A drive piece sits between a model car's axle and its wheel rim. Its inboard end is at 0, and the wheel lies outboard.
- Axle: 3.96 mm, with a loose cross pin, 1.5 x 8 mm, centred at 1.0.
- Rim: a hexagonal socket, 10.2 mm across flats at its mouth and slightly drafted, from 0.8 to 5.0. The wheel screw clamps the rim against the piece.
- A bronze bush ends 0.1 mm inboard of it and does not turn with it.
- It must keep the pin from working out and carry 0.13 N m both ways, with shocks when a wheel hits something.
- It has to slip on by hand when the wheel is off; 800 a year.

I make it a plain hexagon, 10 mm across flats and 5 mm long, in moulded glass-filled nylon, which is stiff enough for the pin and needs no machining at 800 a year. The bore is 4.06 mm, so it slides onto the axle.

A slot 8.3 mm long and 1.6 mm wide opens toward the bush. It is 1.75 mm deep, so the pin lies 0.25 mm below the face and can't rub on the bush. The slot's closed ends keep the pin from sliding out sideways. At 0.13 N m the pin presses with roughly 22 N on each side, taken about 3 mm from the axis.

The mould parts half way up the hexagon. Its gate would leave a stub that fouls the rim's socket, so one corner is cut back by 0.8 mm and the gate lies on that flat.

The model, in build123d:

```python
"""Wheel hex. Takes the axle's drive pin and turns the rim.

z runs outboard along the axle; the piece's inboard end, 0 in the brief, lies at z = 12.5.
"""

from build123d import *

HEX_AF, HEX_FROM, HEX_TO = 10, 12.5, 17.5
AXLE_D = 4
AXLE_PIN_AT = 13.5
PIN_D = 1.5
CUT = Mode.SUBTRACT
HERE = ((0, 0, 0),)


def block(xs, ys, zs, mode=Mode.ADD, draft=0, at=HERE):
    """A block between two values on each axis, repeated at each offset; with draft it narrows toward the second z."""
    with BuildSketch(Plane.XY.offset(zs[0])) as s:
        with Locations(*at), Locations((sum(xs) / 2, sum(ys) / 2)):
            Rectangle(abs(xs[1] - xs[0]), abs(ys[1] - ys[0]))
    extrude(s.sketch, zs[1] - zs[0], taper=draft, mode=mode)


def around(middle, size):
    return middle - size / 2, middle + size / 2


with BuildPart() as p:
    with BuildSketch(Plane.XY.offset(HEX_FROM)):
        RegularPolygon(HEX_AF / 2, 6, major_radius=False)
        Circle(AXLE_D / 2 + 0.03, mode=CUT)
        with Locations((HEX_AF, 0)):  # one corner is cut back, so that the gate's vestige on it clears the rim's socket
            Rectangle(HEX_AF, HEX_AF, mode=CUT)
    extrude(amount=HEX_TO - HEX_FROM)
    block(around(0, 8.3), around(0, PIN_D + 0.1), (HEX_FROM, AXLE_PIN_AT + PIN_D / 2), CUT)

result = p.part
```
